Both sides of our robot's wrist fork have a long oval opening, over a belt on one side and cables on the other. Each is closed by a cover that lies in a shallow recess. Design the seal under it, one shape for both sides; that makes 600 a year.

Origin: the oval's centre, in mm. The recess has round ends of radius 42.8 about points 111 apart. The opening in its floor has ends of radius 38 about the same points. Six bosses of radius 4.5 stand into the opening, level with the floor, each with an M4 thread: at x ±94.2, y 0, and at x ±25.5, y ±38. On the belt side, the bore for the wrist's reducer, of radius 35.3 about x -55.5, y 0, cuts the boss at x -94.2 back to 3.4 from its screw's centre.

Cover and floor close to 0.8. Oil mist and dust must stay out; there is no pressure.

The land between opening and recess is only 4.8 mm wide, too narrow for a screw hole with rubber on both sides. So the gasket's inner edge follows the opening but swells round each boss, where it leaves 2.25 mm of rubber round the inner side of the 4.5 mm hole. At the boss that the reducer's bore cuts back, 1.1 mm of this hangs free and only 1.15 mm is pressed. That is the tightest place of all, but the band stays closed, and there is no pressure on it.

Outside, its ends have a radius of 42.5, so it drops into the recess with 0.3 mm to spare. It measures 196 × 85. Outside the holes, the tightest place is at the two end screws, with about 1.5 mm of rubber.

NBR stands the oil. A 1 mm sheet, closed to 0.8, is squeezed by 20%. Laser cutting follows the wavy inner edge without a die, and as the shape is symmetrical, it fits either side and either way up.

The part in FreeCAD (millimetres):

```python
"""Oval gasket."""

import math

import FreeCAD as App
import Part
from FreeCAD import Vector

GASKET_T = 1
CLEARANCE = {3: 3.4, 4: 4.5, 5: 5.5, 6: 6.6, 8: 9, 10: 11}


def grid(xs, ys):
    return [(x, y) for x in xs for y in ys]


FORK_POCKET_R = 38
OVAL_R, OVAL_CENTRES, OVAL_BOSS_R = 42.5, 111, 4.5
OVAL_SCREWS = [*grid((-OVAL_CENTRES / 2 - 38.7, OVAL_CENTRES / 2 + 38.7), (0,)), *grid((-25.5, 25.5), (-FORK_POCKET_R, FORK_POCKET_R))]


def oval(radius):
    x = OVAL_CENTRES / 2
    edges = [
        Part.LineSegment(Vector(-x, -radius, 0), Vector(x, -radius, 0)).toShape(),
        Part.Arc(Vector(x, -radius, 0), Vector(x + radius, 0, 0), Vector(x, radius, 0)).toShape(),
        Part.LineSegment(Vector(x, radius, 0), Vector(-x, radius, 0)).toShape(),
        Part.Arc(Vector(-x, radius, 0), Vector(-x - radius, 0, 0), Vector(-x, -radius, 0)).toShape(),
    ]
    return Part.Face(Part.Wire(edges))


def oval_pocket(height):
    """The opening under an oval cover, with a boss at each screw."""
    pocket = oval(FORK_POCKET_R).extrude(Vector(0, 0, height))
    bosses = []
    for x, y in OVAL_SCREWS:
        boss = Part.makeCylinder(OVAL_BOSS_R, height, Vector(x, y, 0))
        # The seam faces outwards, clear of the pocket wall
        boss.rotate(Vector(x, y, 0), Vector(0, 0, 1), math.degrees(math.atan2(y, x)))
        bosses.append(boss)
    return pocket.cut(bosses)


thickness = GASKET_T
screws = OVAL_SCREWS
size = 4

plate = oval(OVAL_R).extrude(Vector(0, 0, thickness))
plate = plate.cut(oval_pocket(thickness))
holes = [Part.makeCylinder(CLEARANCE[size] / 2, thickness, Vector(x, y, 0)) for x, y in screws]
plate = plate.cut(holes)

result = plate
Part.show(result)
```
